On each side of our research car one battery lies across the lids of two others. All are 229 x 138 x 205 mm with plastic cases, and weigh 17 kg. Something has to go between the upper one and the two lids, so that the cases do not rub or rock; lids of neighbouring blocks are never quite level.

The lower batteries' terminals are about 40 mm clear of the upper one's long side. Nothing may creep out toward them. Each lower lid also has a vent strip, a recess 30 mm wide and 0.6 mm deep, which runs under the upper battery and ends 16.5 mm beyond that side. It must stay open.

Height is short. From the deck to the underside of the hold-down clamp is 418.3 mm. The two layers take 410, and the foam under the clamp must keep at least 6 mm. Expect vibration, warmth and perhaps a trace of acid. Quantity: 20 a year.

The height leaves 418.3 - 410 - 6 = 2.3 mm, so the pad is 2 mm thick. That keeps the cases from rubbing, but it does not even out a step between the two lids: under the battery's weight, solid rubber this thin gives a few hundredths of a millimetre at most, and over a larger step the battery can still rock. So the step must be measured before the battery goes on, and a hard plastic shim as thick as the step, 120 x 90 mm, glued between the pad and the upper battery, over the lid that lies lower, so that only rubber touches the lids. This takes no height above the other lid. EPDM rubber suits the place: it grips the plastic, stands weak acid and does not harden soon.

It covers nearly the whole underside of the upper battery, 223 x 132 mm. The weight of 167 N then presses with less than 0.01 MPa, so the rubber is hardly squeezed. It bridges the vent strips and leaves them open, since they run on 19.5 mm beyond its edge; no glue may get onto the lids. All round it stays 3 mm inside the battery's edge, which keeps it out of sight and away from the terminals.

The sheet is laser cut, which needs no cutting die for 20 pieces. The corners have a 5 mm radius so that they do not lift once the pad is glued to the upper battery.

CAD program (build123d, mm):

```python
"""Battery pad."""

from functools import cache
from build123d import *

Z = Vector(0, 0, 1)
BATTERY_L = 229
BATTERY_W = 138
PAD_T = 2


def block(length, width, z0, z1, spots=((0, 0),), r=0, mode=Mode.ADD):
    with BuildSketch(Plane.XY.offset(z0)) as sketch:
        with Locations(list(spots)):
            RectangleRounded(length, width, r) if r else Rectangle(length, width)
    extrude(sketch.sketch, z1 - z0, dir=Z, mode=mode)


@cache
def make_battery_pad():
    with BuildPart() as pad:
        block(BATTERY_W - 6, BATTERY_L - 6, 0, PAD_T, r=5)
    return pad.part


result = make_battery_pad()
```
